Design the piece that fixes a motor unit on the end of a drone's arm. One version should fit all four arms.

Origin: on the arm's axis under the motor, x outward, z up. The arm is a 40 mm tube ending at x 24, open on top from x -8 for the leads. Above sits a flat case, 65 mm wide, underside at z 26, held by four M4 screws from below at x ±16, y ±27.7; its lead opening runs from x -8 to 22, 16 mm wide. The tube has 3.1 mm side holes at x -13 and x 5 that set the unit's angle; front arms use the first, rear arms the second. A lamp with a 39.9 mm spigot and 47 mm flange closes the end at x 42, held by two M3 side screws at x 34.

Rotor lift reaches 160 N and torque 9 N m. The 1.7 kg unit, centred 60 mm above the tube's axis, sees 3 g sideways. 400 a year, outdoors.

Sideways, the unit twists on the tube with 1.7 x 9.81 x 3 x 0.06 = 3.0 N m. A split clamp holds that easily: the two M4 screws at x -38 and -11, at 2 kN each, with friction of 0.15 on a 20 mm radius, give about 24 N m. The third, at x 16, sits where the tube is open on top and would squeeze it, so it is tightened only lightly and not counted. The angle must still repeat after a repair, so M3 lock screws also enter the tube's holes. I thread both positions, x -13 and 5, and the part fits front and rear.

Ring, flat saddle and clamp lugs keep one section along the arm, so 6061-T6 is extruded to that section, sawn, and milled to 92 mm long. The bore comes at 39.3 mm and is opened to 40.15 mm, which leaves a 3.4 mm wall. A 2 mm slit splits the lugs below.

The 4 mm saddle keeps its wings only within x ±23, where the case's screws pass. A slot on top lets the leads up into the case. Windows pierce the ring's sides, and the outer end takes the lamp's spigot and screws.

The part in build123d (millimetres):

```python
"""Pod clamp."""

import math
from build123d import *

TUBE_D = 40
CLAMP_X, CLAMP_R, CLAMP_RAW_BORE = (-50, 42), 23.5, 39.3
CLAMP_LUG_X, CLAMP_LUG_W, CLAMP_LUG_Z, CLAMP_SLIT = (-45, 23), 16, -32, 2
CLAMP_SCREWS = [(x, -27) for x in (-38, -11, 16)]
CLAMP_WINDOWS, CLAMP_LOCKS = (-28, 19), (-13, 5)
SADDLE_Z = 22
CASE_Z = 26
STACK_R = 32
STACK_SCREWS = [(STACK_R * math.cos(math.radians(a)), STACK_R * math.sin(math.radians(a))) for a in (60, 120, 240, 300)]
CASE_W = 65
LEAD_SLOT = (7, 30, 16)  # centre, length, width
LAMP_SCREW_Z = -8
CLEAR = {2: 2.4, 2.5: 2.9, 3: 3.4, 4: 4.5, 5: 5.5, 6: 6.6}
SLIP = 0.15
DOWN = (Align.CENTER, Align.CENTER, Align.MAX)
CUT = Mode.SUBTRACT


def sin(degrees):
    return math.sin(math.radians(degrees))


def tan(degrees):
    return math.tan(math.radians(degrees))


def outline(*corners, inset=0):
    """A face through corners (x, y) or (x, y, radius); inset shrinks a convex one."""
    if sum(a[0] * b[1] - a[1] * b[0] for a, b in zip(corners, corners[1:] + corners[:1])) < 0:
        corners = corners[::-1]
    points, turns, edges = [Vector(*c[:2]) for c in corners], [], []
    for k, corner in enumerate(corners):
        back, on = ((points[(k + step) % len(points)] - points[k]).normalized() for step in (-1, 1))
        half, inward = back.get_angle(on) / 2, (back + on).normalized()
        tip, radius = points[k] + inward * (inset / sin(half)), corner[2] - inset if len(corner) > 2 else 0
        turns.append((tip + back * (radius / tan(half)), tip + inward * (radius / sin(half) - radius), tip + on * (radius / tan(half))))
    for turn, following in zip(turns, turns[1:] + turns[:1]):
        if (turn[0] - turn[2]).length > 1e-6:
            edges.append(Edge.make_three_point_arc(*turn))
        if (turn[2] - following[0]).length > 1e-6:
            edges.append(Edge.make_line(turn[2], following[0]))
    return Face(Wire(edges))


def window(x0, x1, y0, y1, radius):
    return outline((x0, y0, radius), (x1, y0, radius), (x1, y1, radius), (x0, y1, radius))


def brick(x, y, z):
    return Solid.make_box(x[1] - x[0], y[1] - y[0], z[1] - z[0], Plane((x[0], y[0], z[0])))


def prism(face, z0, z1, plane=Plane.XY):
    return Solid.extrude(plane.offset(z0) * face, plane.z_dir * (z1 - z0))


def turned(*profile):
    """A solid of revolution about z, from corners (r, z)."""
    return Solid.revolve(Plane.XZ * outline(*profile), 360, Axis.Z)


def holes(plane, places, d, depth):
    """Drills the piece in hand, from the plane against its normal."""
    with Locations(*[plane.location * Pos(*p) for p in places]):
        Cylinder(d / 2, depth, align=DOWN, mode=CUT)


def level(z):
    return Plane.XY.offset(z)


def clamp_profile():
    with BuildSketch() as section:
        Circle(CLAMP_R)
        add(window(-CASE_W / 2, CASE_W / 2, SADDLE_Z, CASE_Z, 0.5))
        add(window(-CLAMP_LUG_W / 2, CLAMP_LUG_W / 2, CLAMP_LUG_Z, 0, 1.5))
        fillet([v for v in section.vertices() if abs(Vector(v).length - CLAMP_R) < 0.01 and abs(v.Y) > 1], 2)
        Circle(CLAMP_RAW_BORE / 2, mode=CUT)
    return section.sketch.face()


def lead_slot():
    x, length, width = LEAD_SLOT
    return window(x - length / 2, x + length / 2, -width / 2, width / 2, 5.5)


def flank(y):
    """The plane at y, seen from +y, with the pod's -x and z as its axes."""
    return Plane((0, y, 0), x_dir=(-1, 0, 0), z_dir=(0, 1, 0))


(x0, x1), (lug0, lug1) = CLAMP_X, CLAMP_LUG_X
with BuildPart() as clamp:
    add(prism(clamp_profile(), x0, x1, Plane.YZ))
    for s in (-1, 1):
        add([prism(window(a, b, *sorted((s * 16, s * 50)), 5.5), SADDLE_Z - 0.5, CASE_Z, Plane.XY) for a, b in ((x0 - 10, -23), (23, x1 + 10))], mode=CUT)
    add([prism(window(a, b, -50, -CLAMP_R - 0.2, 5.5), -12, 12, Plane.XZ) for a, b in ((x0 - 10, lug0), (lug1, x1 + 10))], mode=CUT)
    holes(Plane.YZ.offset(x1), [(0, 0)], TUBE_D + SLIP, x1 - x0)
    add(Plane.YZ.offset(x0) * turned((0, 0), (TUBE_D / 2 + 0.5, 0), (TUBE_D / 2 - 0.5, 1), (0, 1)), mode=CUT)
    add(brick(CLAMP_X, (-CLAMP_SLIT / 2, CLAMP_SLIT / 2), (CLAMP_LUG_Z, 0)), mode=CUT)
    add([prism(window(x - 3.5, x + 3.5, -10, 10, 3.5), -25, 25, Plane.XZ) for x in CLAMP_WINDOWS], mode=CUT)
    add(prism(lead_slot(), 15, CASE_Z), mode=CUT)
    holes(flank(25), [(-x, 0) for x in (*CLAMP_LOCKS, x1 + LAMP_SCREW_Z)], 3, 50)
    holes(flank(CLAMP_LUG_W / 2), [(-x, z) for x, z in CLAMP_SCREWS], CLEAR[4], CLAMP_LUG_W / 2)
    holes(flank(0), [(-x, z) for x, z in CLAMP_SCREWS], 4, CLAMP_LUG_W / 2)
    holes(level(CASE_Z), STACK_SCREWS, CLEAR[4], CASE_Z - SADDLE_Z)

result = clamp.part
```
